- Supports one end of a fixed axle inside the 3 mm side wall of a conveyor, and keeps the wheel beside it in place endwise.
- Datum: the wall's inner face. The axle, 19.92 mm in diameter, stands square to it. A second support faces this one across 248 mm, and welding leaves small errors of line between them.
- The wheel's outer face is 11.6 mm from the wall. Flush with it lies the end of its bronze bush, 20 mm bore and 26 mm outside. Only the bronze may rub, with about 0.35 mm of play.
- Chain plates sweep round the axle, no closer than 28 mm to its centre.
- When the belt is reversed against a jam, this support takes up to 12.1 kN across the axle.
- Dirty coolant and chips surround it.
- 600 a year, two in each machine.

Three millimetres of wall is too little to hold an axle square, so a thick ring is welded inside it. It is turned from S235 bar, which welds readily. Nose and bore are cut in one chucking, so the rubbing face is square to the axle.

At 11.25 mm long it ends 0.35 mm from the bush. Its last millimetre is reduced to 26 mm, the bush's own diameter. This nose meets only bronze, while the steel wheel stays at least 1 mm from the wider part.

The 20.2 mm bore gives the axle 0.28 mm of play, for what welding leaves out of line between the two supports.

The body is 39 mm across, 8.5 mm clear of the chain plates. It offers 122 mm of weld round its foot. With a 2 mm throat, 12,100 / (122 × 2) = 50 N/mm² in shear. The axle may bear as far out as the nose, 11 mm from the wall, which adds 12,100 × 11 / (π × 39² / 4 × 2) = 56 N/mm² in bending. Together they make √(50² + 56²) = 75 N/mm², where a fillet weld in S235 bears about 200.

The part in build123d (millimetres):

```python
"""Tail boss. Welded inside each wall. A mandrel through both keeps them in line while the sides are joined."""

from math import atan2, cos, degrees, radians, sin
from build123d import *

WALL = 3
EDGE = 0.5
WIDTH = 254
CHAIN_Y = 108.8
TOOTH_W = 7.2
BOSS_D, BOSS_BORE, BOSS_NOSE_H, BOSS_PLAY = 39, 20.2, 1, 0.35
SPACER_D = 26
HALF = WIDTH / 2
INSIDE = HALF - WALL


def toward(point, heading, length):
    return point[0] + length * cos(radians(heading)), point[1] + length * sin(radians(heading))


def bearing(a, b):
    return degrees(atan2(b[1] - a[1], b[0] - a[0]))


def chamfered(corners, sizes):
    """A half section of (radius, place along the axis), with its corners cut back by these sizes."""
    points = []
    for k, (corner, size) in enumerate(zip(corners, sizes)):
        neighbours = corners[k - 1], corners[(k + 1) % len(corners)]
        points += [toward(corner, bearing(corner, other), size) for other in neighbours] if size else [corner]
    return points


WHEEL_FACE = CHAIN_Y + TOOTH_W / 2  # the wheel's outer face, from the conveyor's middle
BOSS_L = INSIDE - WHEEL_FACE - BOSS_PLAY
BOSS_SECTION = chamfered([(BOSS_BORE / 2, 0), (BOSS_D / 2, 0), (BOSS_D / 2, BOSS_L - BOSS_NOSE_H), (SPACER_D / 2, BOSS_L - BOSS_NOSE_H),
                          (SPACER_D / 2, BOSS_L), (BOSS_BORE / 2, BOSS_L)], [EDGE, EDGE, EDGE, 0, 0, EDGE])
section = BOSS_SECTION

with BuildPart() as piece:
    with BuildSketch(Plane.XZ):
        Polygon(*section, align=None)
    revolve()

result = piece.part
```
